- A battery of 150 (x) x 152 (y) x 90 mm and 3.9 kg stands in the middle of a robot's floor plate. This part keeps it from sliding fore and aft (y) and carries the foam under it.
- Datum: floor plate's top, under the battery's middle.
- Foam pad: 130 x 90 mm, 2 mm thick when squeezed.
- Two side guides stand on this part's flanks. Their M5 screws pass through it into the floor at x ±92, y ±54.
- The battery's lead leaves its rear end at x -56, about 80 mm up.
- Room: x ±103, where openings in the floor begin; y ±82, where other sheet feet begin.
- Knocks up to 3 g: 115 N.
- The battery is lifted out upward for service.
- 3,000 a year.

A flat base with its two ends turned up does the whole job, so I cut it by laser from 1.5 mm mild steel, bend it twice and zinc-plate it. At this volume it needs no press tool.

The ends stand 0.5 mm from the battery and rise about 26 mm above the floor, well below the lead. They are 120 mm wide. If the battery leans on the top edge in a 3 g knock, the bend sees 115 N × 24 mm / (120 × 1.5² / 6) = 61 MPa, against a yield of 235.

The outer faces of the ends lie at y ±78, inside the 82 mm allowed. The flanks reach out to x ±101 over a length of 130 mm, so the side guides stand on them and share four 5.5 mm holes. The cradle therefore needs no screws of its own.

The model, in CadQuery:

```python
"""Battery cradle. z counts from the ground: the floor plate's top, the brief's datum, is at z = 37 (PAN_TOP)."""

import cadquery as cq

SIDES = (1, -1)  # right, left
CLEAR = {3: 3.4, 4: 4.5, 5: 5.5, 6: 6.6, 8: 9}  # ISO 273 clearance holes


def both_sides(points):
    """Points of the right side, and their mirror images on the left."""
    return [(s * p[0], *p[1:]) for s in SIDES for p in points]


PAN_Z = 33
PAN_T = 4
PAN_TOP = PAN_Z + PAN_T
BATTERY = (150, 152, 90)
CLAMP_T = 1.5
CLAMP_L = 130
CLAMP_HALF = 101
CHEEK_SCREWS = both_sides([(92, -54), (92, 54)])

inner_width = BATTERY[1] + 2 * 0.5
height = 25 + CLAMP_T / 2


def trough(width, z, radius):
    """A block from z to the top of the lips, its long bottom edges rounded."""
    return (
        cq.Workplane("XY", origin=(0, 0, z))
        .box(2 * CLAMP_HALF, width, PAN_TOP + height - z, centered=(True, True, False))
        .edges("|X and <Z")
        .fillet(radius)
    )


# the bent sheet; the inside radius is CLAMP_T
sheet = trough(inner_width + 2 * CLAMP_T, PAN_TOP, 2 * CLAMP_T).cut(
    trough(inner_width, PAN_TOP + CLAMP_T, CLAMP_T)
)

plan = (
    cq.Workplane("XY")
    .rect(2 * CLAMP_HALF, CLAMP_L)
    .extrude(100)
    .union(cq.Workplane("XY").rect(120, 200).extrude(100))
    .edges("|Z")
    .fillet(3)
)

screw_holes = (
    cq.Workplane("XY", origin=(0, 0, PAN_TOP))
    .pushPoints(CHEEK_SCREWS)
    .circle(CLEAR[5] / 2)
    .extrude(10, both=True)
)

cradle = sheet.intersect(plan).cut(screw_holes)

result = cradle
```
